Where an optical receptacle passes through the metal wall behind a fibre port, 25 Gb/s signals would leak out round it. This part must close that gap electrically. The receptacle is a sleeve of 2.9 mm diameter with a 4.2 mm flange; the wall stands 0.65 mm in front of the flange and has a hole of 3.0 to 3.2 mm diameter. Around the sleeve, the space between flange and wall is 5.0 mm in diameter. The part goes over the sleeve first, and the two are then lowered sideways into the half-open wall, so it must find its own way into the 0.65 mm gap. It stays compressed for years at 0 to 70 °C. Each module has two, so 100,000 are needed a year.

It has to conduct, stay springy and slide in sideways. I choose silicone with a conductive filler and make a ring with a 2.9 mm bore and a 4.6 mm outside diameter, which leaves 0.2 mm all round for the rubber to spread.

The ring is 0.8 mm thick at its middle. In the 0.65 mm gap that is a squeeze of 0.15 mm, or 19%, enough to keep pressure on both metal faces.

A flat washer of that thickness would catch on the wall's edge as it is lowered. So both faces are coned over the outer 0.5 mm, down to a rim 0.3 mm thick, which enters the gap freely and wedges the rest in.

The cones rule out cutting from sheet. The ring is pressed in a closed mould that parts at the rim, so any flash stays off the sealing faces.

CAD program (CadQuery, mm):

```python
"""Shield gasket. Both faces are coned, so that the bulkhead's edge wedges it in."""

import cadquery as cq

SLEEVE_D = 2.9
GASKET_D, GASKET_T, GASKET_RIM, GASKET_CONE = 4.6, 0.8, 0.3, 0.5

bore, rim, step = SLEEVE_D / 2, GASKET_D / 2, (GASKET_T - GASKET_RIM) / 2
ring = (
    cq.Workplane("XZ")
    .polyline([
        (bore, 0),
        (rim - GASKET_CONE, 0),
        (rim, step),
        (rim, GASKET_T - step),
        (rim - GASKET_CONE, GASKET_T),
        (bore, GASKET_T),
    ])
    .close()
    .revolve(360, (0, 0, 0), (0, 1, 0))
)

result = ring
```
